Design the plate that carries a mapping camera in a small survey aircraft, isolated from motor vibration. It stays in place when the camera is lifted out. All sizes in mm from the lens axis, x across and y along the aircraft.

- Camera: 64 (x) × 76 (y), 0.3 kg; other payloads weigh up to 0.8 kg. The lens, 44 in diameter, points down through the plate.
- Four silicone dampers at x ±41, y ±30, each with a neck 5 in diameter for a plate 3 thick.
- Two hook-and-loop straps, 12 wide and 1.5 thick, pass over the camera at y ±30 and under the plate.
- Two stop bars, 50 long in x and 5 wide, are glued on from y ±38.3 outward.
- Side walls stand at x ±50, and the plate must swing without touching them.
- 300 pieces a year.

The dampers' necks fix a 3 mm plate, and everything else is holes, so laser-cut plywood does the job without a tool. It also takes glue for the stop bars.

The plate is 95 × 88 mm with 6 mm corners. In width that leaves 4 mm of wood outside the damper holes and 2.5 mm of free swing to each wall. In length it reaches 0.7 mm past the stop bars, so their whole foot is bonded.

The lens passes a 46 mm hole, 1 mm clear all round. The strap slots are 3 × 14 mm at x ±32.75. They begin just under the camera's edge, so the straps pull straight down its flanks, and 4.25 mm of wood remains between each slot and its damper hole.

CAD program (build123d, mm):

```python
"""Camera tray. It stays on its dampers; the camera is strapped to it between two stops."""

from build123d import *

PLY = 3
LENS_D = 44
DAMPER_X = 41
DAMPER_Y = 30
DAMPER_NECK = 5
CAMERA, CAMERA_STOP, CAMERA_STRAP_Y, CAMERA_STRAP_W = (64, 76, 38), (50, 5), 30, 12
STRAP_T = 1.5

with BuildPart() as tray:
    with BuildSketch():
        RectangleRounded(2 * DAMPER_X + 13, CAMERA[1] + 2 * CAMERA_STOP[1] + 2, 6)
        Circle(LENS_D / 2 + 1, mode=Mode.SUBTRACT)
        with GridLocations(2 * DAMPER_X, 2 * DAMPER_Y, 2, 2):
            Circle(DAMPER_NECK / 2, mode=Mode.SUBTRACT)
        with GridLocations(CAMERA[0] + STRAP_T, 2 * CAMERA_STRAP_Y, 2, 2):
            Rectangle(PLY, CAMERA_STRAP_W + 2, mode=Mode.SUBTRACT)
    extrude(amount=PLY)

result = tray.part
```
